The right wall of a four-wheeled field robot carries two wheels and their drives, and one is needed a year. Measured from the ground midway between the axles, it takes two bearing housings with 36 mm barrels at ±100 mm, 82.5 high, each with four M4 threads on an upright 33.2 mm square; two drives at ±190, 176.5 high, each with M4 pillars on a 56 mm square and an M3 sensor board on a 39 mm square; cross bars with M4 end threads at ±315/227, ±236/135 and ±165/67; and latches with M3 threads at ±100, 206 and 216 high. The end panels run down from ±325 and 210 high at 45° to a floor 47 high, the deck lies at 235, the tyres turn 7 mm outside the wall, and a bump puts 270 N on a wheel 51 mm outside it, in mud and wet.

Everything that must stay in line meets in this one wall, so I make it a single flat plate: 6061-T6, 4 mm, laser cut. Axle and motor holes then lie in one piece, which fixes the belt's centre distance. The two 36 mm holes are bored afterwards, because the housings' barrels locate in them.

The bump's moment is 270 × 53 = 14.3 N m about the plate's middle. Across screws 33 mm apart that is 14 300 / (2 × 33.2) = 215 N a screw, which M4 carries easily.

The screws for bars, pillars, housings and sensor boards are countersunk, so the whole 7 mm to the tyre stays free for mud to pass. An M4 countersink goes 2.2 mm deep and leaves 1.8 mm of straight hole. The latches are screwed from inside, so their holes are plain.

The outline follows floor, slopes and deck, with its corners rounded to 2 mm.

The model, in CadQuery:

```python
"""Side plate, lying flat: x runs along the hull from midway between the axles, y up from the ground, and z = 0 is the outer face.
Only FRONT, NOSE and BARS stand as in the robot, with z up."""

import math
import cadquery as cq

LENGTH = 650
BELLY, KNEE, RIM = 47, 210, 235  # heights of the floor, the top of the slopes and the top of the sides
SLOPE = 45
SIDE_T = 4
SHEET_T = 2
BELLY_HALF = LENGTH / 2 - (KNEE - BELLY)
BAR = 16
TOP_BAR_Z = RIM - BAR / 2
BAR_U = (116, 214)  # middle and bottom bar, down the slope from the knee
CLEAR = {3: 3.4, 4: 4.5}  # clearance holes
SINK = 2.24  # countersink, in screw diameters
AXLE_X = 100
TYRE_D = 165
AXLE_Z = TYRE_D / 2
BARREL_D = 36
FLANGE_PCD = 47
MOTOR_X, MOTOR_Z, PILLAR_PITCH, ENCODER_PITCH = 190, AXLE_Z + 94, 56, 39
LATCH_Z, LATCH_SCREWS = 226, (-10, -20)  # the lever's pivot, and the screws from it


def sin(degrees):
    return math.sin(math.radians(degrees))


def cos(degrees):
    return math.cos(math.radians(degrees))


def square(pitch, x=0, y=0, across=None):
    """Four points about (x, y)."""
    return [(x + i * pitch / 2, y + j * (across or pitch) / 2) for i in (-1, 1) for j in (-1, 1)]


FRONT = cq.Plane(origin=(LENGTH / 2, 0, KNEE), xDir=(-cos(SLOPE), 0, -sin(SLOPE)), normal=(sin(SLOPE), 0, -cos(SLOPE)))
NOSE = cq.Plane(origin=(LENGTH / 2, 0, TOP_BAR_Z), xDir=(0, 0, -1), normal=(1, 0, 0))
BARS = [
    NOSE.toWorldCoords((0, 0, -SHEET_T - BAR / 2)),
    FRONT.toWorldCoords((BAR_U[0], 0, -SHEET_T - BAR / 2)),
    FRONT.toWorldCoords((BAR_U[1], 0, -2 * SHEET_T - BAR / 2)),
]
PILLAR_HOLES = [p for end in (-1, 1) for p in square(PILLAR_PITCH, end * MOTOR_X, MOTOR_Z)]
ENCODER_HOLES = [p for end in (-1, 1) for p in square(ENCODER_PITCH, end * MOTOR_X, MOTOR_Z)]
FLANGE_HOLES = square(FLANGE_PCD * cos(45))
HOUSING_HOLES = [(end * AXLE_X + x, AXLE_Z + y) for end in (-1, 1) for x, y in FLANGE_HOLES]  # behind the wheels
BAR_HOLES = [(end * bar.x, bar.z) for end in (1, -1) for bar in BARS]
LATCH_HOLES = [(end * AXLE_X, LATCH_Z + y) for end in (-1, 1) for y in LATCH_SCREWS]

plate = (
    cq.Workplane("XY")
    .polyline([(-BELLY_HALF, BELLY), (BELLY_HALF, BELLY), (LENGTH / 2, KNEE), (LENGTH / 2, RIM), (-LENGTH / 2, RIM), (-LENGTH / 2, KNEE)])
    .close()
    .extrude(-SIDE_T)
    .edges("|Z")
    .fillet(2)
    .faces(">Z")
    .workplane(origin=(0, 0, 0))
    .pushPoints([(-AXLE_X, AXLE_Z), (AXLE_X, AXLE_Z)])
    .hole(BARREL_D)
)
for d, holes in ((4, BAR_HOLES + PILLAR_HOLES + HOUSING_HOLES), (3, ENCODER_HOLES)):
    plate = plate.pushPoints(holes).cskHole(CLEAR[d], SINK * d, 90)
plate = plate.pushPoints(LATCH_HOLES).hole(CLEAR[3])

result = plate
```
